Design the plate that joins a round stool seat to its post socket. The datum is the seat's centre, on the flat underside of a 9 mm plywood board.

- Four M6 tee nuts sit in the board at the corners of a 56 mm square. The screws come from below, with spring washers 11.8 mm across.
- A steel socket, 28 mm outside, will be welded centrally to the plate's underside. The post inside it, 22 mm across, pushes straight up on the plate.
- The board has air holes that begin 75 mm from the centre and must stay open.

A sitter loads it with 1,000 N in the middle, or 600 N at 75 mm to any side, which puts 45 N m through the weld. This repeats for years as the player shifts. The plate cannot be seen in use, but is touched when the seat is taken off. 20,000 a year.

The hard case is the lean: 45 N m enters at a 28 mm weld and has to reach screws 56 mm apart, about 400 N on each. A flat sheet would carry that only by bending round the weld. I press an 8 mm deep dish into the middle, so a cone takes the load from the weld out to the screws.

The dish's floor is nominally 40 mm across, which leaves flat metal round the socket for the weld. Its rim is 62 mm, so the spring washers still sit on flat metal. Bends have an inside radius of 6 mm, two thicknesses.

The sheet is 3 mm S355, 80 mm square with 10 mm corners, well inside the air holes. Its flat rim bears on the board. It is blanked, dished, trimmed and pierced with 6.6 mm holes, and powder coated after welding.

The part in OpenSCAD (millimetres):

```openscad
// Seat plate.

$fn = 96;

PLATE_W = 80;
PLATE_T = 3;
PLATE_CORNER = 10;

// the cone takes a sitter's lean from the weld out to the screws
DISH_DEEP = 8;
DISH_FLOOR = 40;
DISH_RIM = 62;
DISH_BEND = 6;

SCREW_GRID = 56;
SCREW_HOLE = 6.6;

eps = 0.01;

function arc(centre, r, from, to, steps = 12) = [
    for (i = [0 : steps])
        let (a = from + (to - from) * i / steps)
            centre + r * [cos(a), sin(a)]
];

// A disc with the plate's dish; its rim's underside lies on z = 0.
module dished_sheet(radius) {
    slope = atan2(DISH_DEEP, (DISH_RIM - DISH_FLOOR) / 2);
    miter = PLATE_T / 2 * tan(slope / 2);  // keeps the cone as thick as the flats

    // inside and outside of each bend share a centre
    outside = DISH_BEND + PLATE_T;
    reach = outside * tan(slope / 2) - miter;
    floor_bend = [DISH_FLOOR / 2 - reach, outside - DISH_DEEP];
    rim_bend = [DISH_RIM / 2 + reach, -DISH_BEND];

    rotate_extrude()
        polygon(concat(
            [[0, -DISH_DEEP]],
            arc(floor_bend, outside, -90, slope - 90),
            arc(rim_bend, DISH_BEND, slope + 90, 90),
            [[radius, 0], [radius, PLATE_T]],
            arc(rim_bend, outside, 90, slope + 90),
            arc(floor_bend, DISH_BEND, slope - 90, -90),
            [[0, PLATE_T - DISH_DEEP]]
        ));
}

module outline() {
    difference() {
        linear_extrude(4 * DISH_DEEP, center = true)
            offset(r = PLATE_CORNER)
                square(PLATE_W - 2 * PLATE_CORNER, center = true);

        for (x = [-1, 1], y = [-1, 1])
            translate([x * SCREW_GRID / 2, y * SCREW_GRID / 2, 0])
                cylinder(d = SCREW_HOLE, h = 4 * DISH_DEEP + 2 * eps, center = true);
    }
}

module plate() {
    intersection() {
        dished_sheet(PLATE_W);
        outline();
    }
}

plate();
```
